- Carries the free end of a hoist's rope drum and ties it to the frame's side plate. The drum's axis is the datum.
- Bearing housing: spigot Ø130, four M10 bolts on Ø156. The middle of its bearing lies 3 mm beyond the plate's face, on the drum's side.
- Side plate: its outer face is 448 mm toward the girder and runs from 315 below to 40 above the axis.
- A torsion channel, 138 wide, stands against that face from 158 below to 25 above.
- Guide bar, Ø25 with an M10 end thread: 215 toward the girder, level with the axis.
- Two 25 mm square tie bars pass: one centred 135 outward with its top 208.5 up, one centred 155 down with its outer side 223.5 outward.
- A sheet cover lies on the bars' outer sides.
- A sling is hooked in 215 toward the girder, 80 up.
- With the hook at its top, the rope pulls 24.7 kN × 515/617 = 20.6 kN toward the girder.
- 300 hoists a year.

The rope pulls the drum almost straight at the side plate, so a flat plate carries the load mostly in its own plane. Where it joins the side plate it is 335 mm high. The pull acts 137 mm above the middle of that edge: 20,600/(335 × 15) + 20,600 × 137/(15 × 335²/6) = 14 N/mm². The bearing's middle is 3 + 15/2 = 10.5 mm off the plate's, which also bends it sideways: at most 20,600 × 10.5/(335 × 15²/6) = 17 N/mm². The 31 N/mm² in all is little for S355. The 15 mm thickness also gives the housing's M10 bolts 1.5 diameters of thread.

It is laser-cut from S355. The Ø130 bore is finished in the welded frame, in line with the gearbox seat at the other end, because the drum runs in both.

The edges stay 8.5 mm inside the cover at the side and 10.5 mm at the top. Two notches let the tie bars run past in one piece. The lower edge slopes up from the side plate, since there is little to carry out there. An Ø11 hole takes the guide bar's bolt, an Ø30 hole the sling.

The part in CadQuery (millimetres):

```python
"""Bulkhead.

x runs outward from the girder's middle, y up from the top of the runway's rails, z away from the drum.
The drum's axis is at x = 760, y = 505.
"""

import cadquery as cq

SIDE_X, SIDE_T, SIDE_FOOT_H, SIDE_TOP_H = 282, 30, 190, 545
SIDE_OUT_X = SIDE_X + SIDE_T
COVER_X = 985
COVER_EDGE_X = 775
COVER_TOP_H = 715
COVER_T = 1.5
TIE, TIE_TOP_X, TIE_LOW_H = 25, 895, 350
SLING_HOLE_D, SLING_HOLE = 30, (545, 585)
DRUM_X, DRUM_H = 760, 505
BULKHEAD_T = 15
DRUM_HOUSING_D = 130
DRUM_HOUSING_SCREWS = (156, (45, 135, 225, 315))
GUIDE_BAR_OFFSET = 215

# carries the drum's free end; notched for the tie bars
top, side, under = COVER_TOP_H - 12, COVER_X - 10, COVER_TOP_H - COVER_T - TIE
inner = COVER_X - COVER_T - TIE
plate = (
    cq.Workplane("XY")
    .polyline([
        (SIDE_OUT_X, SIDE_FOOT_H + 10),
        (SIDE_OUT_X, SIDE_TOP_H - 10),
        (COVER_EDGE_X + 20, top),
        (TIE_TOP_X - TIE / 2, top),
        (TIE_TOP_X - TIE / 2, under),
        (TIE_TOP_X + TIE / 2, under),
        (TIE_TOP_X + TIE / 2, top),
        (side, top),
        (side, TIE_LOW_H + TIE / 2),
        (inner, TIE_LOW_H + TIE / 2),
        (inner, TIE_LOW_H - TIE / 2),
        (700, TIE_LOW_H - TIE / 2),
    ])
    .close()
    .extrude(BULKHEAD_T)
    .edges(cq.selectors.NearestToPointSelector((side, top, BULKHEAD_T / 2)))
    .fillet(60)
)

screw_circle_d, screw_angles = DRUM_HOUSING_SCREWS
result = (
    plate
    .faces(">Z").workplane(origin=(DRUM_X, DRUM_H, 0))
    .hole(DRUM_HOUSING_D)
    .polarArray(screw_circle_d / 2, screw_angles[0], 360, len(screw_angles))
    .hole(10)
    .pushPoints([(-GUIDE_BAR_OFFSET, 0)])
    .hole(11)
    .faces(">Z").workplane(origin=(*SLING_HOLE, 0))
    .hole(SLING_HOLE_D)
)
```
